The upper and lower skins of a flooded underwater hull meet edge to edge along each side. They need something behind the joint to hold them in line and take their screws.

- The hull's sides run straight for 770 mm. Inside, the skins stand 182 mm from the midline at the joint.
- From the joint, the upper skin leans inward by 4 degrees and the lower one by 3.
- Each 4 mm skin has seven screw holes at 110 mm pitch, 9 mm from the joint, for M5 × 16 screws.
- The housing's clamps inside reach 140 mm from the midline.
- The upper skin comes off at every service, so its threads must last.
- Permanently wet; no corrosion.
- Eight pieces a year, one for each side of the hull.

A straight joint needs only a straight strip, so I saw it from polyethylene, which doesn't corrode and needs no tool. It is 750 mm long, 34 mm high and 14 mm thick. Its inner face is then 168 mm from the midline, well clear of the clamps.

The outer face is sawn in two bevels, 4 degrees above the joint and 3 below, so that each skin lies flat on it. A plain square strip would touch the skins only along its top and bottom edges, and the screws would pull them out of shape.

Polyethylene threads would wear out with repeated service. Two rows of seven holes, square to the bevels, are therefore tapped M8 for stainless steel inserts with an M5 thread. An M5 × 16 screw reaches 12 mm past the skin, enough to fill a 10 mm insert. The holes run through, so the screw's end has room. About 4 mm of plastic remains between each hole and the strip's edge.

The part in CadQuery (millimetres):

```python
"""Seam strip. The origin is on the outer face at the joint, 182 mm from the hull's midline and halfway along the strip; x points outboard, y along the hull, z up."""

import math
import cadquery as cq

SIDES = (1, -1)  # upper, lower shell
STRIP_T, STRIP_HALF, STRIP_Y, STRIP_L, STRIP_LEAN = 14, 17, 705, 750, {1: 4, -1: 3}  # joins the shells from inside
STRIP_SCREWS = [STRIP_Y + k * 110 for k in range(-3, 4)]
STRIP_ROW = 9
STRIP_INSERT = (8, 10)


def sin(degrees):
    return math.sin(math.radians(degrees))


def cos(degrees):
    return math.cos(math.radians(degrees))


def strip_face(half):
    """The seam strip's face along the screw row, for the upper (1) or lower (-1) shell; its x runs along the hull."""
    lean = STRIP_LEAN[half]
    return cq.Plane(
        origin=(-STRIP_ROW * sin(lean), 0, half * STRIP_ROW * cos(lean)),
        xDir=(0, 1, 0),
        normal=(cos(lean), 0, half * sin(lean)),
    )


STRIP_SECTION = [(0, 0), (-STRIP_HALF * sin(STRIP_LEAN[1]) / cos(STRIP_LEAN[1]), STRIP_HALF), (-STRIP_T, STRIP_HALF), (-STRIP_T, -STRIP_HALF),
                 (-STRIP_HALF * sin(STRIP_LEAN[-1]) / cos(STRIP_LEAN[-1]), -STRIP_HALF)]

strip = cq.Workplane("XZ").polyline(STRIP_SECTION).close().extrude(STRIP_L / 2, both=True)
for half in SIDES:
    strip = (
        strip.copyWorkplane(cq.Workplane(strip_face(half)))
        .pushPoints([(y - STRIP_Y, 0) for y in STRIP_SCREWS])
        .hole(STRIP_INSERT[0])
    )

result = strip
```
